In a pipette a 4 mm wide pawl slides down this cover, drops over its lower edge into a rack and drives it, so the edge sets the dose. With z up from the setting wheel's axis and y back from its rear face, the edge lies at z -53.5 at mid setting, within 0.25 mm, and follows a groove in the wheel, 3.4 mm wide, 2.2 deep, which crosses z -8 and shifts 0.5 mm a click, four each way. Behind the edge the rack (4.4 mm wide, y 1.5 to 5.3) rises from z -55 to -4; housing ribs leave 8.4 mm across, below z -49 only 4.8, and a guide gap from y 3.5 to 5.5, a 7.6 mm spring at y 11 pushes up with 6 N at z -13, and when the rack's end has passed, the pawl's rest at z -49 must sink 1.2 mm; 20,000 a year.

Two jobs meet in one edge: it releases the pawl at the set height, and it sinks when the rack runs out. A sprung leaf does both, moulded in one with its carrier. PBT-GF30 is stiff enough to hold the edge and still bends a little.

- The leaf is 4.2 mm wide, 0.9 thick and free over 31 mm. It is moulded with a 4° bend, and the rack lifts its end by 1.5 mm: 1.5 × 0.9 × 1.5 / 31² = 0.2% strain.
- A shoe at its end rides on the rack's teeth.
- A 3.15 mm pin follows the wheel's groove. The spring pushes on a shelf behind and keeps the pin on one flank, so play does not reach the edge.
- Wings 13.6 mm wide and 13 long run between the housing's ribs.
- The rack's channel is 5 mm wide. It is open in front and behind by turns, so the two mould halves form it without a side core.

The model, in CadQuery:

```python
"""Rack cover. Its leaf hides the rack's teeth from the pawl; the wheel sets where the leaf's edge lies, and so the dose.
The leaf's shoe rides on the rack. With less than one dose left it sinks over the rack's end, as drawn: the last-step lock.
Drawn with the wheel's axis at z 168.5 and its rear face at y -4.3; the last line lowers the part by 136, so that its z 0 is the leaf's bend, 32.5 below the axis."""

import cadquery as cq
from math import cos, hypot, radians, sin, sqrt, tan

DRAFT = 0.6
SLOPE, SHUT_OFF = tan(radians(DRAFT)), tan(radians(5))  # of walls, and of edges at which the mould's halves shut on each other
SNUG = 0.05
RACK_W = 4.4
RACK_ROOT = -2.5
RACK_BACK = 1
PITCH = 0.5
TOOTH = 0.3
PIVOT_Y, PIVOT_Z, SWING, PAWL_ARM = 8, 128.5, 30, 15.8
PAWL_NOSE = (5.1, -13.4)
PAWL_BACK = 20
COVER_HALF, COVER_Y, COVER_FOOT, COVER_WING, COVER_SPAN, FOLLOWER = 4, (-4, 2.6), 138.5, (-0.6, 1), 13.6, 3.2
COVER_BRIDGE = (149.5, 156.9)
COVER_SEAT = 143.4
CHANNEL_BACK = RACK_BACK + 0.6
LEAF_W, LEAF_T, LEAF_ROOT, LEAF_KNEE, LEAF_BEND = 4.2, 0.9, 146, 136, 4
WHEEL_Z = 168.5
WHEEL_Y = (-8.3, -4.3)
SPIRAL_R = 8
COVER_SPRING = (0.7, 7.6, 7, 18.5, 12)


def polar(r, angle, centre=(0, 0)):
    return centre[0] + r * cos(radians(angle)), centre[1] + r * sin(radians(angle))


def swung(point, angle, centre):
    """Where a point of a lever, measured from its pivot, lies when the lever is turned."""
    return polar(point[1], angle + 90, polar(point[0], angle, centre))


PAWL_Y, PAWL_Z = polar(PAWL_ARM, 180 - SWING / 2, (PIVOT_Y, PIVOT_Z))
PAWL_L = hypot(*PAWL_NOSE)
STROKE_END = 2 * PIVOT_Z - PAWL_Z - sqrt(PAWL_L**2 - (RACK_ROOT - PAWL_Y)**2)
STEP = 3
PIN_PLAY = 0.08
COVER_EDGE = STROKE_END + PIN_PLAY + STEP + 1.5 * PITCH + (RACK_ROOT - 2 * TOOTH - COVER_Y[0]) * tan(radians(PAWL_BACK))


def frustum(*ends):
    """A solid between two rectangles: x, x, z, z at y."""
    wires = [
        cq.Wire.makePolygon([cq.Vector(x0, y, z0), cq.Vector(x1, y, z0), cq.Vector(x1, y, z1), cq.Vector(x0, y, z1)], close=True)
        for x0, x1, z0, z1, y in ends
    ]
    return cq.Solid.makeLoft(wires, True)


def rib(x0, x1, z0, z1, top, root):
    """A block with these sizes at y = top, which grows by the draft toward y = root."""
    g = abs(root - top) * SLOPE
    return frustum((x0, x1, z0, z1, top), (x0 - g, x1 + g, z0 - g, z1 + g, root))


def boss(x, z, d, top, root):
    """A round boss or hole, d across at y = top, which grows by the draft toward y = root."""
    high = abs(root - top)
    return cq.Solid.makeCone(d / 2, d / 2 + high * SLOPE, high, cq.Vector(x, top, z), cq.Vector(0, root - top, 0))


def cover_window(half, back):
    """The rack's channel in front of the cover's bridge; its ends lean."""
    (low, high), front = COVER_BRIDGE, COVER_Y[0] - 1
    lean = lambda y: (CHANNEL_BACK - y) * SHUT_OFF
    return frustum(*[(-half - grow, half + grow, low - lean(y), high + lean(y), y) for y, grow in ((back, 0), (front, (back - front) * SLOPE))])


pin_z, (front, back), mid = WHEEL_Z - SPIRAL_R, COVER_Y, COVER_WING[0]
inner, under, shoe, edge = RACK_W / 2 + 0.3, front + LEAF_T, RACK_ROOT - TOOTH - front, COVER_EDGE - LEAF_KNEE
blade = [(0, 0), (0, edge), (shoe - 0.4, edge), (shoe, edge + 0.3), (shoe, edge + 1.8), (LEAF_T, edge + 2.8), (LEAF_T, 0)]

wings = (
    cq.Workplane("XY", origin=(0, COVER_WING[0], 143))
    .box(COVER_SPAN, COVER_WING[1] - COVER_WING[0], 13, centered=(True, False, False))
)
part = (
    cq.Workplane(obj=rib(-COVER_HALF + 0.04, COVER_HALF - 0.04, LEAF_ROOT, pin_z + 1.8, front, mid))
    .union(rib(-COVER_HALF + 0.04, COVER_HALF - 0.04, COVER_FOOT, pin_z + 1.8, back, mid))
    .union(wings)
    .union(rib(-3.5, 3.5, COVER_BRIDGE[1] + 0.8, pin_z + 1.7, WHEEL_Y[1] + SNUG, front + 0.5))  # bears on the wheel's back
    .union(boss(0, pin_z, FOLLOWER - 0.05, WHEEL_Y[1] - 1.7, front + 0.5))
    .union(rib(-3.5, 3.5, COVER_SEAT + COVER_SPRING[4] + 0.08, COVER_BRIDGE[1] - 0.15, 10.5, back - 0.5))  # the spring takes up all play
)
for z0, z1 in ((COVER_FOOT - 1, COVER_BRIDGE[0]), (COVER_BRIDGE[1], pin_z + 3)):  # the rack's channel, open behind and in front by turns
    part = part.cut(rib(-inner, inner, z0, z1, under, back + 1))
part = part.cut(cover_window(inner, CHANNEL_BACK))

# leads the rising rack in
mouth = inner + 0.7
throat = mouth - 3 / tan(radians(72))
lead_in = (
    cq.Workplane("XZ", origin=(0, 0, COVER_FOOT - 0.1))
    .polyline([(-mouth, 0), (mouth, 0), (throat, 3), (-throat, 3)])
    .close()
    .extrude(back + 1, both=True)
)
leaf = (
    cq.Workplane("YZ")
    .polyline([(front, LEAF_ROOT + 1), *[swung(point, LEAF_BEND, (front, LEAF_KNEE)) for point in blade], (under, LEAF_ROOT + 1)])
    .close()
    .extrude(LEAF_W / 2, both=True)
)

result = part.cut(lead_in).union(leaf).translate((0, 0, -LEAF_KNEE))
```
